Four struts tie the drone's landing legs to a common crossing under the tank, so that the legs don't spread on landing. Please design the strut; 80,000 a year.

From the leg's axis to the crossing point it is 390 mm. The leg is 28.6 mm thick and meets the strut at 68°. At the crossing, neighbouring struts come in at 69° to each other. Split clamps at both ends have round grooves of 19.05 mm. Each clamp half has a peg pointing at the strut's axis: 5.6 mm thick and 38 mm from the leg's axis at one end, 3.5 mm thick and 34 mm from the crossing at the other. Seen along the strut, the two pairs of pegs stand 84° apart.

The pull is about 410 N in a hard landing. It gets sprayed and hosed.

The grooves call for a 19.05 mm round, and a sawn length of 6061-T6 tube with 1.2 mm wall is the plainest way to fill them.

Next, the length. A square-cut end touches the leg if it comes nearer than about 19.3 mm to its axis, and touches its neighbour nearer than 13.9 mm to the crossing. I leave 21 and 17 mm, which gives 352 mm.

One 6 mm hole goes through both walls 17 mm from each end, where the pegs are. I drill the two holes at a plain 90°. The pegs at the crossing then stand 6° off their hole, about 1 mm at the surface, and a 3.5 mm peg has 1.25 mm of play there.

Strength is no issue. At a hole 53 mm² of metal are left, so 410 N gives 8 MPa, and buckling would take over 10 kN. Paint keeps the chemicals off the outside. They also get into the bore by its open ends and holes, and sprayed paint doesn't reach its middle, so the drilled tube is dipped in primer and drained before it is painted.

CAD program (build123d, mm):

```python
"""Brace, along z. Its end at the leg lies on z = 0, 21 mm from the leg's axis."""

import math
from collections import namedtuple
from build123d import *

SKID_X, SKID_Z, SKID_CORNER = 247, 22, 395
LEG_LEAN = 8
LEG_RAKE = 21.5
BRACE_Z, BRACE_D, BRACE_WALL = 207, 19.05, 1.2
CUT = Mode.SUBTRACT
X, Y, Z = Vector(1, 0, 0), Vector(0, 1, 0), Vector(0, 0, 1)
SIDE = Plane.XZ                          # sketch in x and z
Drill = namedtuple("Drill", "at along d depth finish pitch lead", defaults=[None, None, 0])  # finish: "tap" or "ream"; pitch if it is fine; lead-in chamfer


def sin(a):
    return math.sin(math.radians(a))


def cos(a):
    return math.cos(math.radians(a))


def tan(a):
    return math.tan(math.radians(a))


def spot(place, x=0, y=0, z=0):
    return (place * Pos(x, y, z)).position


def way(place, direction):
    return spot(place, *direction) - place.position


def span(x0, x1, y0, y1):
    return [(x0, y0), (x1, y0), (x1, y1), (x0, y1)]


def sketch(points, r=0, inset=0, plane=Plane.XY, z=0):
    """A polygon with corners of radius r (or a point's own third number), moved in by inset."""
    flat = [Vector(p[0], p[1]) for p in points]
    turn = math.copysign(1, sum(a.cross(b).Z for a, b in zip(flat, flat[1:] + flat[:1])))
    bends = []
    for k, p in enumerate(flat):
        into, out = (p - flat[k - 1]).normalized(), (flat[(k + 1) % len(flat)] - p).normalized()
        p += Z.cross(into + out) * (turn * inset / (1 + into.dot(out)))
        radius = points[k][2] if len(points[k]) > 2 else r
        if not radius:
            bends.append([p])
            continue
        radius = max(radius - inset * math.copysign(1, turn * into.cross(out).Z), 0.3)
        half = into.get_angle(out) / 2
        crown = p + (out - into).normalized() * (radius / cos(half) - radius)
        bends.append([p - into * radius * tan(half), crown, p + out * radius * tan(half)])
    edges = []
    for here, after in zip(bends, bends[1:] + bends[:1]):
        if len(here) == 3:
            edges.append(Edge.make_three_point_arc(*here))
        edges.append(Edge.make_line(here[-1], after[0]))
    return plane.offset(z) * Face(Wire(edges))


def turned(points, r=0, inset=0, at=Location(), mode=Mode.ADD):
    """A profile of radii and heights, revolved about the z axis of at."""
    return revolve(at * sketch(points, r, inset, SIDE), Axis(at.position, way(at, Z)), mode=mode)


def pin(start, end, d, draft=0):
    start, line = Vector(start), Vector(end) - Vector(start)
    if draft:
        return Solid.make_cone(d / 2, d / 2 - line.length * tan(draft), line.length, Plane(start, z_dir=line))
    return Solid.make_cylinder(d / 2, line.length, Plane(start, z_dir=line))


def drill(holes):
    """Through holes; a thread stands at its major diameter."""
    add([pin(h.at, Vector(h.at) + Vector(h.along) * h.depth, h.d) for h in holes], mode=CUT)
    for h in holes:
        if h.lead:
            add(pin(h.at, Vector(h.at) + Vector(h.along) * (h.lead + 0.2), h.d + 2 * h.lead, 45), mode=CUT)


def ring(outer, inner, height, edge=0):
    with BuildPart() as part:
        turned(span(inner / 2, outer / 2, 0, height), edge)
    return part.part


HOOP = Pos(SKID_X, 0, SKID_Z) * Rot(0, -LEG_LEAN, 0)     # the left hoop lies in its own y and z
LEG_UP = Vector(0, -sin(LEG_RAKE), cos(LEG_RAKE))        # its rear leg


def leg_at(z):
    """On the rear leg's axis at a height, in the hoop's frame."""
    return Vector(0, SKID_CORNER, 0) + LEG_UP * ((z - SKID_Z) / cos(LEG_LEAN) / LEG_UP.Z)


KNEE = spot(HOOP, *leg_at(BRACE_Z))
BRACE_GAP = (21, 17)                                     # a brace's ends from the leg and from the crossing
BRACE_L = round(math.hypot(KNEE.X, KNEE.Y) - sum(BRACE_GAP))
PEG_AT, PEG_HOLE = 17, 6                                 # the clamps' pegs enter a brace this far from its ends
BRACE_HOLES = [Drill(v * -11 + Z * z, v, PEG_HOLE, 22) for v, z in ((X, PEG_AT), (Y, BRACE_L - PEG_AT))]
blank = ring(BRACE_D, BRACE_D - 2 * BRACE_WALL, BRACE_L)
holes = BRACE_HOLES

with BuildPart() as part:
    add(blank)
    drill(holes)

result = part.part
```
